Base of the rear half of a 1:87 grader model, 20,000 a year. Its weight is welcome. Datum in mm: x forward from the tandem axis, y left from the middle, z up from the floor.

- Hood: stands on z 11.3, x −19.4 to 7.4, y ±5.8. Two 1.7 × 5 screws rise into it at x −13.0 and 4.2.
- Tandem beams: 5.4 high, inner faces at y ±7.1 with 3.6 round bosses in to y ±6.1, rocking about z 7. Their steel pins have 1.6 × 4.0 tips to press in and shoulders that seat at y ±6.0. Stop the beams between 5° and 10°.
- Ripper links: 1.1 thick, centred on y ±4.8, on 1.0 rivets at x −20.2, z 9.4 and 4.2.
- Ripper cylinder: a 1.0 wire leg turns at x −22.2, z 8.0, y −1.6 to −3.5.
- Front half: turns on an upright 3.0 rivet shoulder at x 10, z 5.05 to 9.3, of which a wave washer under this part takes the lowest 0.55. Its back, at x 13.2 in the middle and sloping 1° forward to each side, has to stop against this part at 16.3° either way. A hand on the cab bends this joint with 215 N·mm.

Weight and the bending at the hinge both ask for metal, and at 20,000 a year that means a zinc die casting, painted. It is a tray open below, with walls of 1.2 mm at the rim and a 1.2 mm top, which leaves 3.8 mm of each screw for the hood.

The hinge lug is the full 3.7 mm thick. Beside its bore some 3.1 mm of width remains, so 215 N·mm gives about 30 MPa. A housing across the middle holds the tandem pins in blind bores of 1.55 mm, 0.05 mm under the tips. Blocks on the sides stand 0.7 mm above the beams and stop them at 7.6°.

The ripper's brackets lie outside the links and are 1.1 mm thick, tied by a cross member that also carries the lug for the wire. Slides form both sides. The pivots are drilled after casting, so that press and running fits don't depend on draft.

The model, in FreeCAD:

```python
"""Rear frame."""

import math

import FreeCAD as App
import Part
from FreeCAD import Vector

DRAFT = 1
PLAY = 0.05
TIGHT = 0.05
RIVET_D, LEAF = 1.0, 1.1  # the rivet's shank fills its hole; thickness of a bracket
EYE_HOLE = RIVET_D + PLAY
PIVOT_PIN = (2.4, (2.0, 2.7), (1.6, 4.0))
SCREW_HOLE = 1.9
SCREW_FLOOR = 1.2
TYRE_R = 7.0
TANDEM_SEAT = 8.7
AXLE_END, TANDEM_BOSS = TANDEM_SEAT - PIVOT_PIN[1][1], 3.6  # the pivot pin's shoulder seats on the axle housing
AXLE_BORE = (AXLE_END, AXLE_END - PIVOT_PIN[2][1] - 0.6)  # mouth and floor
FRAME_Y, FRAME_Z, FRAME_X, FRAME_WALL = 6.5, (8.5, 11.3), (-18.4, 7.4), 1.2
BRACKET = [(-16.1, 11.3), (-21.9, 11.3, 1.4), (-21.4, 5.7), (-22.2, 5.0, 1), (-22.1, 2.1, 1.9), (-17.6, 2.1, 2.6), (-16.1, 8.5)]
FRAME_BOLTS = [(-16.9, 10.7), (-13.6, 10.7), (-15.2, 9.7), (-16.8, 9.1), (-13.6, 9.1)]
HINGE_X = 10.0
HINGE_Z = (5.6, 9.3)
HINGE_SHOULDER = 3.0
HINGE_LUG = [(6.2, 4.0), (7.4, 4.0), (8.8, 3.1, 1), (10.6, 3.1, 1), (11.6, 3.7), (12.3, 3.7), (12.8, 1.4)]  # its wings stop the bend
SCREW_X = (-13.0, 4.2)
UPPER_PIVOT, LOWER_PIVOT = (-20.2, 9.4), (-20.2, 4.2)
EYE_R = 1.2
RAM_FOOT = (-22.2, 8.0)
RAM_LUG = (-1.6, -3.5)


def outline(corners, inset=0):
    """A closed wire through corners (u, v) or (u, v, radius), anticlockwise, moved inwards by inset."""
    points = [Vector(c[0], c[1], 0) for c in corners]
    paths = []
    for i, (u, v, *r) in enumerate(corners):
        p = Vector(u, v, 0)
        back = (points[i - 1] - p).normalize()
        ahead = (points[(i + 1) % len(points)] - p).normalize()
        middle = (back + ahead).normalize()
        half = back.getAngle(ahead) / 2
        turn = math.copysign(1, ahead.cross(back).z)  # -1 at a hollow corner
        p = p + middle * (turn * inset / math.sin(half))
        if r:
            radius = r[0] - turn * inset
            reach = radius / math.tan(half)
            paths.append([p + back * reach, p + middle * (radius / math.sin(half) - radius), p + ahead * reach])
        else:
            paths.append([p])
    edges = []
    for i, path in enumerate(paths):
        edges.append(Part.LineSegment(paths[i - 1][-1], path[0]).toShape())
        if len(path) == 3:
            edges.append(Part.Arc(*path).toShape())
    return Part.Wire(edges)


def rectangle(x0, y0, dx, dy, *r):
    """Corners of a rectangle, with an optional radius."""
    return [(x0, y0, *r), (x0 + dx, y0, *r), (x0 + dx, y0 + dy, *r), (x0, y0 + dy, *r)]


def drafted(corners, z0, z1, draft=DRAFT):
    """A block that narrows from z0 to z1."""
    inset = abs(z1 - z0) * math.tan(math.radians(draft))
    start = outline(corners).translated(Vector(0, 0, z0))
    end = outline(corners, inset).translated(Vector(0, 0, z1))
    return Part.makeLoft([start, end], True, True)


def plate(corners, y0, y1):
    """A plate with its outline in x and z, from y0 up to y1."""
    face = Part.Face(outline(corners)).rotated(Vector(0, 0, 0), Vector(1, 0, 0), 90)
    return face.translated(Vector(0, y0, 0)).extrude(Vector(0, y1 - y0, 0))


def cross_pin(at, y0, y1, d):
    """A round boss or hole along y, from y0 up to y1."""
    return Part.makeCylinder(d / 2, y1 - y0, Vector(at[0], y0, at[1]), Vector(0, 1, 0))


def round_end(solid, direction, r):
    """Fillet the edges of the face furthest along direction."""
    end = max(solid.Faces, key=lambda face: face.CenterOfMass.dot(direction))
    return solid.makeFillet(r, end.Edges)


x, z = RAM_FOOT
length = FRAME_X[1] - FRAME_X[0]

frame = Part.makeBox(length, FRAME_Y, FRAME_Z[1] - FRAME_Z[0], Vector(FRAME_X[0], 0, FRAME_Z[0]))

# hollow below
hollow_y = FRAME_Y - FRAME_WALL
hollow = drafted(
    rectangle(FRAME_X[0] + FRAME_WALL, -hollow_y, length - 2 * FRAME_WALL, 2 * hollow_y, 0.5),
    FRAME_Z[0],
    FRAME_Z[1] - SCREW_FLOOR,
    2,
)
frame = frame.cut(round_end(hollow, Vector(0, 0, 1), 0.35))

# its inner face has draft from the parting
section = [(FRAME_Y - LEAF + 0.07, 1), (FRAME_Y, 1), (FRAME_Y, 12), (FRAME_Y - LEAF + 0.04, 12), (FRAME_Y - LEAF, z)]
bracket_section = Part.Face(
    Part.makePolygon([Vector(-30, v, w) for v, w in section + section[:1]])
).extrude(Vector(30, 0, 0))
bracket = plate(BRACKET, FRAME_Y - LEAF, FRAME_Y).common(bracket_section)
frame = frame.fuse(bracket)

# rear cross member
cross_member = drafted(
    rectangle(FRAME_X[0], -1, FRAME_WALL, FRAME_Y - LEAF + 0.1 + 1), FRAME_Z[0], 6.0
)
frame = frame.fuse(cross_member)

# axle housing
housing = plate([(-2.2, 10.4), (-2.1, 4.9, 2), (2.1, 4.9, 2), (2.2, 10.4)], 0, AXLE_END)
frame = frame.fuse(housing)

# stops the tandem
stop = Part.makeBox(10, 8.2 - FRAME_Y, FRAME_Z[1] - 10.4, Vector(-5, FRAME_Y, 10.4))
stop = round_end(stop, Vector(0, 1, 0), 0.2)
frame = frame.fuse(stop).cut(cross_pin((0, TYRE_R), AXLE_END, FRAME_Y, TANDEM_BOSS + 0.4))

# rib from the axle housing to the hinge lug
rib = drafted(rectangle(1.5, 2.1, FRAME_X[1] - 0.1 - 1.5, 1.4), FRAME_Z[1] - 0.5, HINGE_Z[0])
frame = frame.fuse(rib)

# domed bolt heads
bolt_d = 0.7
for at in FRAME_BOLTS:
    bolt = cross_pin(at, FRAME_Y - 0.15, FRAME_Y + 0.4 * bolt_d, bolt_d)
    frame = frame.fuse(round_end(bolt, Vector(0, 1, 0), 0.3 * bolt_d))

for pivot in (UPPER_PIVOT, LOWER_PIVOT):
    frame = frame.cut(cross_pin(pivot, 0, FRAME_Y, RIVET_D))
frame = frame.cut(cross_pin((0, TYRE_R), AXLE_BORE[1], AXLE_BORE[0], PIVOT_PIN[2][0] - TIGHT))
frame = frame.fuse(frame.mirror(Vector(0, 0, 0), Vector(0, 1, 0))).removeSplitter()

# hinge lug, with draft both ways from the parting
lug = [(u, -v, *r) for u, v, *r in HINGE_LUG] + HINGE_LUG[::-1]
for end in HINGE_Z:
    frame = frame.fuse(drafted(lug, FRAME_Z[0], end))

# carries the ripper's rod, below the upper rivet's anvil
ram_lug = plate(
    [(FRAME_X[0] + 0.2, z + 0.1), (x, z + 0.1), (x, z - 1.1), (FRAME_X[0] + 0.2, z - 1.8)],
    RAM_LUG[1],
    RAM_LUG[0],
)
frame = (
    frame.fuse(ram_lug)
    .fuse(cross_pin(RAM_FOOT, RAM_LUG[1], RAM_LUG[0], 2 * EYE_R))
    .cut(cross_pin(RAM_FOOT, RAM_LUG[1], RAM_LUG[0], EYE_HOLE))
)

hinge_hole = Part.makeCylinder(
    (HINGE_SHOULDER + PLAY) / 2, HINGE_Z[1] - HINGE_Z[0], Vector(HINGE_X, 0, HINGE_Z[0])
)
frame = frame.cut(hinge_hole)
for u in SCREW_X:
    frame = frame.cut(Part.makeCylinder(SCREW_HOLE / 2, FRAME_Z[1] - FRAME_Z[0], Vector(u, 0, FRAME_Z[0])))

result = frame.removeSplitter()
Part.show(result)
```
